A robot's trunk bows in a fork. One side of the fork is driven; we need the other side, which only supports.

Take the bowing axis as datum. A journal on the trunk carries a 6908 bearing (40 x 62 x 12 mm), already pressed on. Journal and bearing slide in together from outside, last of all, and no axial force may pass through the balls. The bearing's inner end stops 1.3 mm outside this part's inner face.

The fork's bar lies across, its top 69 mm below the axis. It is 11 mm thick and 60 wide, with a notch 30 wide in its end and holes for two M5 screws at 22.5 mm either side of the middle. A raised back on it stops this part's inner face.

The trunk's weight loads it with about 500 N in any direction square to the axis, slowly moving. A drive under the fork turns fork and trunk about the vertical, with 300 N m at its peak. The fork's two bearings lie about 135 mm apart, so this adds up to 2200 N fore and aft. The trunk's underside swings past 84 mm from the axis. Dry indoor use, 20 a year.

The bearing sets the thickness. A 13 mm plate takes a seat 12 mm deep, as the bearing is wide, and leaves a 1 mm lip at the inner face. The seat is 62 H7, open to the outside, so bearing and journal slide in as one. The lip's bore is 58 mm, so it can only ever touch the outer ring. The bearing stops 0.3 mm short of it and floats, which keeps the balls free of axial load.

Round the seat I leave 17 mm of metal, an outer radius of 48 mm, well inside the trunk's swing. A 60 mm neck runs down to the bar, blended with 10 mm radii.

At the foot, a tenon 29.9 mm wide fills the bar's notch and locates the cheek fore and aft. Two M5 threads beside it, in the end face, only clamp. With 500 + 2200 = 2700 N fore and aft, the neck's bending stress at the bar is 2700 x 69 / (13 x 60² / 6) = 24 MPa, so 6061-T6 is enough. Milling from plate gives an accurate bore without a casting pattern for 20 pieces. It is anodised.

The part in OpenSCAD (millimetres):

```openscad
// Fork bearing cheek. Z is the bowing (pitch) axis and points outward from the inner face at z = 0; X points down to the bar.

$fn = 192;
eps = 0.01;

// M5 thread
THREAD_PITCH = 0.8;

// Bearing 6908
BEARING_OUTSIDE = 62;
BEARING_WIDTH = 12;

TENON_PLAY = 0.1;
LEAD_IN = 0.4;

FORK_W = 60;
FORK_BAR_T = 11;
FORK_H = 69;  // the pitch axis stands FORK_H above the bar
FORK_CHEEK_R = 48;
FORK_CHEEK_T = 13;
FORK_TENON = 30;
FORK_BOLTS_AT = 22.5;
FORK_BOLT_SIZE = 5;
FORK_BOLT_LENGTH = 16;
FORK_BOLT_SINK = 5.5;
FORK_BLEND = 10;

// Two holes in the end face at x of a plate that lies along X.
module end_holes(x, apart, z) {
    for (y = [-apart, apart])
        translate([x, y, z]) rotate([0, 90, 0]) children();
}

// Goes down from z = 0.
module drill(d, depth) {
    translate([0, 0, -depth]) cylinder(d = d, h = depth + eps);
}

// An H7 bore with a lead-in.
module seat(d, depth) {
    drill(d, depth);
    translate([0, 0, -2 * LEAD_IN])
        cylinder(r1 = d / 2 - LEAD_IN, r2 = d / 2 + LEAD_IN + eps, h = 2 * LEAD_IN + eps);
}

function thread_depth(pitch, engaged) = ceil(2 * (engaged + 1.5 * pitch)) / 2;

// A blind thread for a screw that goes in so far; the core hole runs two pitches further.
module tap(size, pitch, engaged) {
    depth = thread_depth(pitch, engaged);
    drill(size, depth);
    drill(size - pitch, depth + 2 * pitch);
}

// A round end with a neck that runs to x = length.
module keyhole(radius, width, length, blend) {
    offset(r = -blend) offset(delta = blend) {
        circle(r = radius);
        translate([0, -width / 2]) square([length, width]);
    }
}

// Stands on the end face at x.
module tenon(x, width, length, z0, z1, play = TENON_PLAY) {
    translate([x - eps, -(width - play) / 2, z0])
        cube([length + eps, width - play, z1 - z0]);
}

// Open to the outside. The outer ring slides in it; the lip can touch that ring only.
module bearing_seat(outside, width, thickness) {
    translate([0, 0, thickness]) {
        seat(outside, width);
        drill(outside - 4, thickness + eps);
    }
}

module fork_cheek_blank() {
    difference() {
        union() {
            linear_extrude(FORK_CHEEK_T)
                keyhole(FORK_CHEEK_R, FORK_W, FORK_H, FORK_BLEND);
            tenon(FORK_H, FORK_TENON, FORK_BAR_T, 0, FORK_CHEEK_T);
        }
        end_holes(FORK_H, FORK_BOLTS_AT, FORK_CHEEK_T / 2)
            tap(FORK_BOLT_SIZE, THREAD_PITCH, FORK_BOLT_LENGTH + FORK_BOLT_SINK - FORK_BAR_T);
    }
}

difference() {
    fork_cheek_blank();
    bearing_seat(BEARING_OUTSIDE, BEARING_WIDTH, FORK_CHEEK_T);
}
```
